- Holds the 20 mm steel pin on which a robot's rear axle rocks.
- Datum: foot, front face, centre line. The pin lies level, 34 mm up, and runs out forward.
- A nut on the pin's far end is tightened to 30 N·m. The pin's hexagon head, 24 mm across flats and 5 thick, is out of a spanner's reach behind the block.
- Below: the axle plate, with M5 screws at ±22, 7 and 18 mm back, and two 4 mm dowels at ±13, 12.5 mm back, standing 5.2 mm proud.
- Above: a stiffening sheet at 52 mm, with M5 screws at the same four places. The sheet turns down 31 mm behind the front face.
- Worst knock: 380 N·m about the vertical, between pin and plate.
- 500 a year.

The knock tries to lever the pin out of its bore. Over 25 mm of length the edge pressure is 6 x 380,000 / (20 x 25²) = 182 MPa, which 6061-T6 bears at a yield of about 270. A 16 mm block would see 445. So the block is 60 x 25 x 52 mm, milled from plate.

Behind it stand two cheeks, 4 mm deep, with a 24.2 mm slot between them. They hold the pin's head by its flats, and one spanner on the nut is enough. They end 2 mm short of the sheet.

One dowel stands in a reamed 4.02 mm hole, the other in a slot 5 x 4.05 that points at it, so the dowels' spacing needn't be exact.

With ordinary screws the joints to plate and sheet would be the weak spot. Eight M5 screws at about 4 kN hold 8 x 4 x 0.2 x 23 = 147 N·m by friction. The full knock would overload the dowels: the other 233 N·m, on dowels 26 mm apart, is 9 kN or 710 MPa of shear in each. So all eight are M5 cap screws of class 12.9 on hardened 10 mm washers, 1 mm thick, and are tightened to 10 kN, about 9 N·m. Those above are 12 mm long and reach 8 mm into the block; those below are 16 mm long and reach 10. Together they hold 8 x 10 x 0.2 x 23 = 368 N·m, and the last 12 put 0.5 kN on each dowel.

The part in CadQuery (millimetres):

```python
"""Pivot block. Origin under its front face."""

import cadquery as cq

TYRE_D = 180
AXLE_Z = TYRE_D / 2
PITCH = {3: 0.5, 4: 0.7, 5: 0.8, 6: 1, 8: 1.25, 10: 1.5}
LEAD_IN = 0.5
DOWEL_SLIP = 4.02
DOWEL_DRILL = 3.8
DOWEL_DEPTH = 7
DOWEL_SLOT = (5, 4.05)  # length, and width within 0.02; the second dowel of each pair stands in it
SIDES = (1, -1)


def both(*points):
    """Each point on the left and on the right of the centre line."""
    return [(side * x, *rest) for x, *rest in points for side in SIDES]


def grid(across, along, centre=(0, 0)):
    """The four corners of a hole pattern."""
    return [(centre[0] + i * across / 2, centre[1] + k * along / 2) for k in (-1, 1) for i in (-1, 1)]


FLOOR_Z = 56
EDGE_THREAD, TOP_THREAD = 13, 10.5  # for M5 x 16 below and M5 x 12 above, of class 12.9 and tightened to 10 kN
PIVOT_BLOCK_T = 25
PIVOT_BLOCK_H = 52
PIVOT_W = 60
PIVOT_DOWEL_X = 13
PIVOT_SLOT, PIVOT_CHEEK = 24.2, (4, 46)  # two cheeks, so deep and high, hold the pin's head by its flats while the nut is turned
PIVOT_BLOCK_SCREWS, PIVOT_BLOCK_DOWELS = grid(44, 11, (0, PIVOT_BLOCK_T / 2)), both((PIVOT_DOWEL_X, PIVOT_BLOCK_T / 2))
PIVOT_BORE = 20.02


def core_depth(size, depth):
    """How deep the tap drill goes for a thread of that depth."""
    return depth + 3 * PITCH[size]


def tapped(body, plane, points, size, depth):
    """Blind tapped holes that enter the plane against its normal."""
    return (
        body.copyWorkplane(cq.Workplane(plane))
        .pushPoints(points)
        .hole(size, depth)
        .pushPoints(points)
        .hole(size - PITCH[size], core_depth(size, depth))
    )


def seat(body, plane, d):
    """A through bore with its lead-in, entering the plane against its normal."""
    return body.copyWorkplane(cq.Workplane(plane)).cskHole(d, d + 2 * LEAD_IN, 90)


def dowel_holes(body, points):
    """In the face that a block stands on: a reamed hole locates it, and a slot that points at the hole keeps it from turning."""
    hole, slot = points
    body = (
        body.copyWorkplane(cq.Workplane("XY"))
        .pushPoints([hole])
        .circle(DOWEL_SLIP / 2)
        .cutBlind(DOWEL_DEPTH)
        .pushPoints([slot])
        .slot2D(*DOWEL_SLOT)
        .cutBlind(DOWEL_DEPTH)
    )
    drill = (
        cq.Workplane("XZ")
        .polyline([
            (0, 0),
            (DOWEL_DRILL / 2, 0),
            (DOWEL_DRILL / 2, DOWEL_DEPTH + 0.5),
            (0, DOWEL_DEPTH + 0.5 + 0.3 * DOWEL_DRILL),
        ])
        .close()
        .revolve(360, (0, 0), (0, 1))
    )
    for x, y in points:
        body = body.cut(drill.translate((x, y, 0)))
    return body


def foot_holes(body, screws, dowels):
    """The holes for screws and dowels in the face that a block stands on."""
    foot = cq.Plane((0, 0, 0), (1, 0, 0), (0, 0, -1))
    body = tapped(body, foot, [(x, -y) for x, y in screws], 5, EDGE_THREAD)
    return dowel_holes(body, dowels)


cheeks = (
    cq.Workplane("XY")
    .box(PIVOT_W, *PIVOT_CHEEK, centered=(True, False, False))
    .cut(cq.Workplane("XY").box(PIVOT_SLOT, *PIVOT_CHEEK, centered=(True, False, False)))
    .translate((0, PIVOT_BLOCK_T, 0))
)
block = (
    cq.Workplane("XY")
    .box(PIVOT_W, PIVOT_BLOCK_T, PIVOT_BLOCK_H, centered=(True, False, False))
    .union(cheeks)
)
block = seat(block, cq.Plane((0, PIVOT_BLOCK_T, AXLE_Z - FLOOR_Z), (1, 0, 0), (0, 1, 0)), PIVOT_BORE)
block = tapped(block, cq.Plane((0, 0, PIVOT_BLOCK_H)), PIVOT_BLOCK_SCREWS, 5, TOP_THREAD)
block = foot_holes(block, PIVOT_BLOCK_SCREWS, PIVOT_BLOCK_DOWELS)

result = block
```
